At the right hip of a leg suit, a driven lever swings beside a fixed plate. Fingers must be kept out of the room between them, below the hip axis. Angles count downward from straight ahead; distances outboard count from the plate's inboard face.

- Plate: 11 mm thick, its front a 43 mm radius round the axis. From about 90 degrees on, its lower edge runs straight back.
- M3 threads in the plate's inboard face, 35 mm from the axis, at 30 and 60 degrees; M3 x 8 screws.
- A belt guard of 27 mm radius round the axis stands on the same face.
- The lever's inboard face is 45 mm outboard.
- A cover, 47.5 mm in radius, shuts the front down to 8 degrees. The part carries on flush from there to at least 140.
- Load: a hand's push.
- Ten a year.

The job calls for a curved wall on a foot, made ten times a year for one hand only, so it is printed in ABS.

The wall is 3.5 mm thick, from 44 to 47.5 mm radius. That is flush with the cover and 1 mm clear of the plate's round front. It ends 1.5 mm short of the lever, too narrow for a finger.

From 10 to 88 degrees it starts at the foot. Farther back, the plate's straight edge would be in its way, so from there to 154 degrees it starts 0.5 mm outboard of the plate. It is printed on the foot, and this rear stretch needs support.

The foot is a 3 mm flange on the plate's inboard face. It reaches in to 29 mm radius, 2 mm clear of the belt guard, and has two 3.4 mm holes. The screws get 5 mm of thread in the plate.

The part in build123d (millimetres):

```python
"""Right lever guard. x points forward, z up and -y outboard; the hip axis lies at x = 121, z = 0, and the plate's inboard face at y = -42."""

from functools import cache
from math import cos, radians, sin
from build123d import *

HIP_X, HIP_Y = 121, 82
CLEAR = {2: 2.2, 2.5: 2.7, 3: 3.4, 4: 4.5, 5: 5.5, 6: 6.6}
PLATE_Y = (42, 53)
GUARD_R = 27
HIP_COVER_R = 47.5
CHIN_ANGLES, CHIN_R, CHIN_GAP, CHIN_SCREW_R, CHIN_SCREW_ANGLES = (-154, -88, -10), 44, 1.5, 35, (-30, -60)
LEVER_Y = 5
X, Y, Z = Vector(1, 0, 0), Vector(0, 1, 0), Vector(0, 0, 1)
CUT = Mode.SUBTRACT


def polar(r, angle, about=(0, 0)):
    return about[0] + r * cos(radians(angle)), about[1] + r * sin(radians(angle))


def discs(d, spots=((0, 0),)):
    with BuildSketch() as s:
        with Locations(*spots):
            Circle(d / 2)
    return s.sketch


def sector(radii, angles, corner=0):
    with BuildSketch() as s:
        with BuildLine():
            inner = CenterArc((0, 0), radii[0], angles[0], angles[1] - angles[0])
            outer = CenterArc((0, 0), radii[1], angles[0], angles[1] - angles[0])
            Line(inner @ 0, outer @ 0)
            Line(inner @ 1, outer @ 1)
        make_face()
        if corner:
            fillet(s.vertices(), corner)
    return s.sketch


def pad(sketch, axis, span, mode=Mode.ADD):
    """Extrudes a sketch along an axis over a span. Its coordinates are (y, z), (x, z) or (x, y)."""
    plane, way = {"x": (Plane.YZ.offset(span[0]), X), "y": (Plane.XZ.offset(-span[0]), Y), "z": (Plane.XY.offset(span[0]), Z)}[axis]
    extrude(plane * sketch, amount=span[1] - span[0], dir=way, mode=mode)


def drill(d, spots, axis, span):
    pad(discs(d, spots), axis, span, CUT)


CHIN_SCREWS = [polar(CHIN_SCREW_R, angle, (HIP_X, 0)) for angle in CHIN_SCREW_ANGLES]


@cache
def make_left_lever_guard():
    """Flush with the cover's nose, it shuts fingers out of the room between hip plate and thigh lever."""
    (rear, foot, front), (inner, outer), axis = CHIN_ANGLES, PLATE_Y, Pos(HIP_X, 0)
    with BuildPart() as p:
        pad(axis * sector((GUARD_R + 2, HIP_COVER_R), (foot, front), 1.2), "y", (inner - 3, inner))
        pad(axis * sector((CHIN_R, HIP_COVER_R), (foot, front), 1.2), "y", (inner, outer + 0.5))
        pad(axis * sector((CHIN_R, HIP_COVER_R), (rear, front), 1.2), "y", (outer + 0.5, HIP_Y + LEVER_Y - CHIN_GAP))
        drill(CLEAR[3], CHIN_SCREWS, "y", (inner - 3, inner))
    return p.part


piece = make_left_lever_guard()

with BuildPart() as p:
    add(piece)
    mirror(about=Plane.XZ, mode=Mode.REPLACE)

result = p.part
```
